Technicians set a drive's bus address on two small rotary switches, by finger or with a screwdriver blade up to 0.6 mm thick and 6 mm wide. Design the knob that goes on each shaft; we use 4,000 a year.

Take the panel's outer face as datum. The shaft is 3 mm in diameter with a flat 1 mm from its axis, and ends 1.3 mm behind the datum. The switch body starts 6 mm behind it. The second shaft is 10 mm away. The panel is open around both, 10.4 mm across at each shaft and 5.6 mm wide between them. Nothing should stand out more than 4 mm.

There are 16 steps of 22.5° with no end stop, and turning takes up to 40 N·mm. The setting must be readable without power. The knob is pushed on once, without glue or screw, and must not rattle or fall off. It is wiped with alcohol.

At 10 mm between shafts, a 9.4 mm disc leaves 0.6 mm between neighbours. Its face stands 0.2 mm proud of the panel. A bar 3 mm wide and 2.7 mm high gives the fingers a grip and ends 2.9 mm out. A slot 0.9 x 7.2 mm in the bar takes the blade, and a sunk triangle on the disc points to the setting, on a scale that the panel must carry. The opening leaves no panel beside the three settings that point towards the neighbour, so the scale has 13 marks, and those three are read by counting steps from the nearest mark.

Acetal is tough, slides well and stands alcohol. It is injection moulded, with 1° of draft on the outside and in the slot. Walls run from about 1 mm beside the slot to 1.7 mm beside the shaft's flat.

The 4 mm hub ends 0.7 mm short of the switch. Its D-shaped seat is 3.1 mm across, loose enough to start easily, and its flat carries the torque. Three ribs inside do the holding: the opposite pair stands 2.8 mm apart, so the 3 mm shaft crushes them by 0.2 mm in all. They stop 0.8 mm short of the hub's mouth, so the shaft finds its way in first.

The part in FreeCAD (millimetres):

```python
"""Knob. The back of the disc lies on z = 0."""

import math

import FreeCAD as App
import Part
from FreeCAD import Vector

KNOB_D = 9.4
KNOB_T = 1.5
BAR_W, BAR_H, BAR_SLOT = 3, 2.7, (0.9, 7.2, 2.8)
HUB_D, HUB_L, SHAFT_D, SHAFT_FLAT, DRAFT = 5.4, 4, 3, 1, 1
SEAT_D, RIB_R, RIB_L, GRIP = 3.1, 0.4, 3.2, 0.2  # the hub's ribs are crushed by GRIP across the shaft


def rectangle(x_size, y_size, z):
    x, y = x_size / 2, y_size / 2
    corners = [Vector(-x, -y, z), Vector(x, -y, z), Vector(x, y, z), Vector(-x, y, z)]
    return Part.makePolygon(corners + corners[:1])


def triangle(radius, x, z):
    corners = [
        Vector(x + radius * math.cos(math.radians(a)), radius * math.sin(math.radians(a)), z)
        for a in (0, 120, 240)
    ]
    return Part.makePolygon(corners + corners[:1])


top, lean = KNOB_T + BAR_H, math.tan(math.radians(DRAFT))

# disc and grip bar
foot, crest = BAR_W / 2, BAR_W / 2 - BAR_H * lean
outline = [
    (-KNOB_D, 0),
    (KNOB_D, 0),
    (KNOB_D, KNOB_T),
    (foot, KNOB_T),
    (crest, top),
    (-crest, top),
    (-foot, KNOB_T),
    (-KNOB_D, KNOB_T),
]
points = [Vector(x, -KNOB_D, z) for x, z in outline]
profile = Part.Face(Part.makePolygon(points + points[:1]))
knob = profile.extrude(Vector(0, 2 * KNOB_D, 0))
bar_edges = [
    e for e in knob.Edges
    if abs(e.CenterOfMass.x) < BAR_W and abs(e.CenterOfMass.y) < 1e-6
]
knob = knob.makeFillet(0.3, bar_edges)
knob = knob.common(Part.makeCone(KNOB_D / 2, KNOB_D / 2 - top * lean, top))

# screwdriver slot
slot_x, slot_y, slot_depth = BAR_SLOT
slot_z = top - slot_depth
inset = 2 * slot_depth * lean
slot = Part.makeLoft(
    [rectangle(slot_x - inset, slot_y - inset, slot_z), rectangle(slot_x, slot_y, top)],
    True,
    True,
)
knob = knob.cut(slot)
knob = knob.makeFillet(0.25, [e for e in knob.Edges if abs(e.CenterOfMass.z - slot_z) < 1e-5])

# pointer
pointer_r = 1.2 - 2 * 0.3 * math.tan(math.radians(10))  # a triangle's corners move in by twice its sides
pointer = Part.makeLoft(
    [triangle(pointer_r, KNOB_D / 3, KNOB_T - 0.3), triangle(1.2, KNOB_D / 3, KNOB_T)],
    True,
    True,
)
knob = knob.cut(pointer)

# hub
hub = Part.makeCone(HUB_D / 2 - HUB_L * lean, HUB_D / 2, HUB_L, Vector(0, 0, -HUB_L))
knob = knob.fuse(hub).removeSplitter()
back_edges = [e for e in knob.Edges if abs(e.CenterOfMass.z) < 1e-5]
knob = knob.makeFillet(0.4, [min(back_edges, key=lambda e: e.Length)])

# seat on the flatted shaft
seat = Part.makeCylinder(SEAT_D / 2, HUB_L, Vector(0, 0, -HUB_L))
seat = seat.cut(Part.makeBox(SEAT_D, 2 * SEAT_D, HUB_L, Vector(SHAFT_FLAT, -SEAT_D, -HUB_L)))
knob = knob.cut(seat)

# crush ribs
rib_pos = (SHAFT_D - GRIP) / 2 + RIB_R
ribs = [
    Part.makeCylinder(RIB_R, RIB_L, Vector(x, y, -RIB_L))
    for x, y in ((0, rib_pos), (-rib_pos, 0), (0, -rib_pos))
]
knob = knob.multiFuse(ribs).removeSplitter()

result = knob
Part.show(result)
```
